Three of these slide outward and lock a spinning disc on its support. 300 a year.

Datum: disc axis, x outward, z up from the disc's underside; positions as locked.
- Guide way: 16.1 wide, floor at z = -10, cover at z = 10, outer wall at x = 81 up to z = 2.9.
- The disc's steel ring: bore radius 85, with a 45° cone that widens upward from z = 3. The jaw presses down on it with 390 N.
- A link 6 thick pushes it through a 4 mm pin at x = 50, z = -3. The link's horn, 30 long, swings from 70° to 35° above the outward direction.
- To unlock, the jaw moves inward 4.6 mm, driven by a spring of 6 mm outside diameter, 13 long as locked, between jaw and outer wall at z = -4.
- A disc may be lowered slightly off centre over the unlocked jaws.
- Vacuum: no grease.

Dry sliding against aluminium and steel decides the material: phosphor bronze, milled from a block. The jaw is 16 wide and 19.9 tall, so it has 0.1 mm of play in its way.

Its nose reaches x = 88.5, over the ring. Underneath, a ball mill cuts the ring's own cone, so the jaw bears across its width and not on two corners. The nose is 6.75 mm thick at its root. With 390 N acting 8.9 mm out, that gives 3,470 / 121 = 29 MPa. A 2 mm chamfer on top guides a disc that comes down off centre.

A 6.3 mm slot takes the link. Above z = 1 it runs on to x = 77, where the horn swings when the lock opens.

The back stands at x = 78, 3 mm short of the wall. A 6.6 mm hole, 10 deep, makes up the spring's 13 mm and keeps it from buckling. The pin is a press fit across the jaw.

The part in build123d (millimetres):

```python
"""Jaw."""

from functools import cache
from build123d import *

LEFT = (-1, 0, 0)
RIGHT = (1, 0, 0)
BACK = (0, 1, 0)


def both(size, middle=0):
    return middle - size, middle + size


PITCH = {3: 0.5, 4: 0.7, 5: 0.8, 6: 1, 8: 1.25, 10: 1.5, 12: 1.75}
DOWEL_GRIP = 0.02
LEAD_IN = 0.5
RING_ID = 170
LOCK_FLOOR = -10
LOCK_TOP = 10
JAW_W, JAW_PIN_X, JAW_PIN_Z, JAW_BACK, JAW_WALL, JAW_SPRING_Z = 16, 50, -3, 78, 81, -4
LINK_T = 6
JAW_UNDER, JAW_NOSE, CONE_FOOT = 3.2, 88.5, 3  # the ring's cone rises at 45 degrees from its bore
LOCK_LEAD_IN = 2  # on the support's pilot and on each jaw's nose: it guides a disc that is set down off centre
JAW_SPRING = dict(wire=0.7, outer=6, active_coils=7, free_length=20.5, fitted_length=13)


def section(points, edge=LEAD_IN):
    """Half section of a turned piece from (radius, z) corners. Square outer corners get a lead-in chamfer; a third value sets its size."""
    turn = sum(a[0] * b[1] - b[0] * a[1] for a, b in zip(points, [*points[1:], points[0]]))
    corners = []
    for before, corner, after in zip([points[-1], *points], points, [*points[1:], points[0]]):
        here, size = Vector(corner[:2]), corner[2] if len(corner) > 2 else edge
        back, on = Vector(before[:2]) - here, Vector(after[:2]) - here
        if size and here.X and abs(back.dot(on)) < 1e-6 and on.cross(back).Z * turn > 0 and min(back.length, on.length) > size + 0.35:
            corners += [here + back.normalized() * size, here + on.normalized() * size]
        else:
            corners.append(here)
    return Plane.XZ * Face(Wire.make_polygon(corners))


def outline(points, plane=Plane.XY):
    """A flat outline from (x, y) or (x, y, corner radius)."""
    with BuildSketch() as sketch:
        with BuildLine():
            Polyline(*[p[:2] for p in points], close=True)
        make_face()
        for x, y, radius in (p for p in points if len(p) > 2):
            fillet(sketch.vertices().sort_by_distance((x, y, 0))[0], radius)
    face = sketch.face()
    return plane * (face if face.normal_at().Z > 0 else -face)


def block(xs, ys, zs, radius=0, mode=Mode.ADD):
    """A box between limits, its upright edges rounded."""
    extrude(outline([(x, y, radius)[: 3 if radius else 2] for x, y in ((xs[0], ys[0]), (xs[1], ys[0]), (xs[1], ys[1]), (xs[0], ys[1]))], Plane.XY.offset(zs[0])), zs[1] - zs[0], mode=mode)


def facing(point, way):
    """A place at the point whose -z runs along the way."""
    return Plane(origin=point, x_dir=BACK if abs(way[0]) > 0.9 else RIGHT, z_dir=-Vector(way)).location


def drill(points, way, steps):
    """Holes from the points along the way; steps are (diameter, depth) corners of the hole's wall."""
    cutter = Solid.revolve(section([(0, 0), *[(d / 2, -depth) for d, depth in steps], (0, -steps[-1][1])], 0), 360, Axis.Z)
    add([facing(p, way) * cutter for p in points], mode=Mode.SUBTRACT)


class Hole(list):
    """The corners of a hole's wall, with its thread (size, pitch) or its H7 fit."""

    def __init__(self, wall, thread=None, fit=False):
        super().__init__(wall)
        self.thread, self.fit = thread, fit


def plain(d, depth):
    return Hole([(d, 0), (d, depth)])


def reamed(d, depth):
    return Hole(plain(d, depth), fit=True)


def dowelled(d, depth):
    return reamed(d - DOWEL_GRIP, depth)


@cache
def make_jaw():
    low, top, cone = LOCK_FLOOR + 0.05, LOCK_TOP - 0.05, RING_ID / 2 + JAW_UNDER - CONE_FOOT
    with BuildPart() as p:
        extrude(outline([(JAW_PIN_X - 6, low), (JAW_BACK, low), (JAW_BACK, JAW_UNDER, 2.2), (JAW_NOSE, JAW_UNDER), (JAW_NOSE, top - LOCK_LEAD_IN),
                         (JAW_NOSE - LOCK_LEAD_IN, top), (JAW_PIN_X - 6, top)], Plane.XZ), JAW_W / 2, both=True)
        revolve(section([(cone - 1, JAW_UNDER - 1), (cone + 5, JAW_UNDER - 1), (cone + 5, JAW_UNDER + 5)], 0), Axis.Z, mode=Mode.SUBTRACT)  # the ring's own cone, so that it bears over its whole width
        block((30, JAW_PIN_X + 15), both(LINK_T / 2 + 0.15), (low, top), 3.1, Mode.SUBTRACT)
        block((30, JAW_PIN_X + 27), both(LINK_T / 2 + 0.15), (1, top), 3.1, Mode.SUBTRACT)  # room for the horn
        drill([(JAW_PIN_X, -JAW_W / 2, JAW_PIN_Z)], BACK, dowelled(4, JAW_W))
        drill([(JAW_BACK, 0, JAW_SPRING_Z)], LEFT, plain(6.6, JAW_SPRING["fitted_length"] - JAW_WALL + JAW_BACK))
    return p.part


def thread(male, d, z_from, z_to, at=((0, 0),), pitch=None):
    return [{"male": male, "d": d, "pitch": pitch or PITCH[d], "from": [p[0], p[1], z_from], "to": [p[0], p[1], z_to]} for p in at]


result = make_jaw()
```
